A steel axle in a robot's wrist slides about 0.15 mm in two guides, one at each end. The guides also close the greased gear room. One part serves both ends. Datum: the housing's inner face, at the mouth of the guide's seat.

- Seat: a through bore of 18 mm in aluminium; the thinner wall is 4 mm.
- Axle end: 13.99 mm, hardly any play allowed. It enters at least 2.4 mm.
- Gear side: a turning hub leaves a hole of 26 mm free round the guide. In it, at the tighter end, a bearing begins 1.5 mm from the datum.
- Load: 1.1 kN across. At one end a disc spring also pushes outward with 240 N, on a ring of 3 mm radius, through a thin shim.
- Must not work loose or leak grease.
- 800 a year.

Short strokes under load and a steel partner suit phosphor bronze. The cup is turned in one piece with a closed end, so grease has no way out and no separate plug is needed.

Its outside is 18.03 mm, a light press fit in the 18 mm seat, with a lead-in. The bore is finished to 14 mm after pressing, which closes it by about 0.015 mm. On the shortest contact the pressure is 1,100 / (14 × 2.4) = 33 MPa, moderate for bronze that barely moves.

The body is 4 mm deep and ends flush with the thinner wall. A 1 mm flange stops it at the seat's mouth and takes the spring's push. At 20 mm across, it stays 3 mm clear of the turning hub, and it ends 0.5 mm short of the bearing.

The end wall is 1 mm thick. The spring bends it with 6 × 240 / (4π) × 0.8 = 92 MPa at its edge, which this bronze bears.

The model, in FreeCAD:

```python
"""Axle cup."""

import FreeCAD as App
import Part
from FreeCAD import Vector

IDLER_JOURNAL = 14
CUP_SEAT, CUP_DEPTH, CUP_WALL, CUP_PRESS = 18, 4, 1, 0.03
AXLE_CUP = [(0, -CUP_DEPTH), (CUP_SEAT / 2 - 0.3, -CUP_DEPTH), ((CUP_SEAT + CUP_PRESS) / 2, 0.4 - CUP_DEPTH), ((CUP_SEAT + CUP_PRESS) / 2, 0), (CUP_SEAT / 2 + CUP_WALL, 0), (CUP_SEAT / 2 + CUP_WALL, CUP_WALL),
            (IDLER_JOURNAL / 2 + 0.3, CUP_WALL), (IDLER_JOURNAL / 2, CUP_WALL - 0.3), (IDLER_JOURNAL / 2, CUP_WALL - CUP_DEPTH), (0, CUP_WALL - CUP_DEPTH)]


def revolved(profile):
    points = [Vector(r, 0, z) for r, z in profile]
    face = Part.Face(Part.makePolygon(points + points[:1]))
    return face.revolve(Vector(0, 0, 0), Vector(0, 0, 1), 360)


def make_axle_cup():
    return revolved(AXLE_CUP)


result = make_axle_cup()
Part.show(result)
```
